Two of a carriage's four rollers must be adjustable against their guide rod by at least 0.3 mm either way, then locked. I need the piece that does it.

From the carriage's top face, a well 11 mm wide goes down 7 mm, and an 8 mm hole continues for another 7 mm. Below that hole hang a 1 mm washer and the roller. The roller's stud comes up through them with a 4.98 mm journal, which reaches 4 mm into the hole, and then an M4 thread. The thread ends 2.5 mm below the top face, with a 2 mm hexagon socket in its end for a key.

Both setting and locking are done from above, since the bench leaves no room for tools underneath. Nothing may rise above the top face. The roller presses with up to 100 N along the stud. Annual need: 1,200. Dry indoor use.

A round sleeve with its bore off centre does the adjusting. Turned through a quarter from neutral, 0.5 mm of eccentricity moves the roller 0.5 mm in or out, which covers the 0.3 mm asked.

The sleeve is 7.97 mm across and 6.8 mm long in a 7 mm hole. Being 0.2 mm short, it lets the stud clamp the carriage between washer and flange, and that friction locks the setting. The flange is 10 mm wide and 1.5 mm thick.

Above it stands a 6 mm hexagon for a socket. The nut ends 4.5 mm above the well's floor, 2.5 mm below the top face. A 5 mm seat, 4.5 mm deep, guides the stud's journal, and the M4 thread follows.

It is turned from stainless 303, then drilled off centre and given its hexagon on the mill. The price of this small hexagon is a wall of only about half a millimetre beside the thread.

CAD program (CadQuery, mm):

```python
"""Eccentric nut. The flange bears on z = 0. From above, a 6 mm socket sets the roller against its rod, and a 2 mm key then locks the stud at 1.5 N m.

It needs no holding meanwhile: its flange grips with 1.1 N m, and the thread drags with 0.7."""

import math

import cadquery as cq

MOUTH = 0.3
ROLLER_BORE = 5
STUD_SEAT = 4.5
STUD_DRILL = 4.8
STUD_DRILL_DEEP = 5.1
ECC = 0.5
ECC_SLEEVE_D, ECC_SLEEVE_L, ECC_FLANGE_D, ECC_FLANGE_T, ECC_AF, ECC_H = 7.97, 6.8, 10, 1.5, 6, 4.5

nut = cq.Workplane("XY").circle(ECC_SLEEVE_D / 2).extrude(-ECC_SLEEVE_L)
nut = nut.faces("<Z").edges().chamfer(MOUTH)
nut = nut.union(cq.Workplane("XY").circle(ECC_FLANGE_D / 2).extrude(ECC_FLANGE_T))
nut = nut.union(cq.Workplane("XY").polygon(6, ECC_AF / math.cos(math.pi / 6)).extrude(ECC_H))
for d, deep in ((ROLLER_BORE, STUD_SEAT), (STUD_DRILL, STUD_DRILL_DEEP), (4, ECC_SLEEVE_L + ECC_H)):
    nut = nut.cut(cq.Workplane("XY", origin=(ECC, 0, -ECC_SLEEVE_L)).circle(d / 2).extrude(deep))

result = nut
```
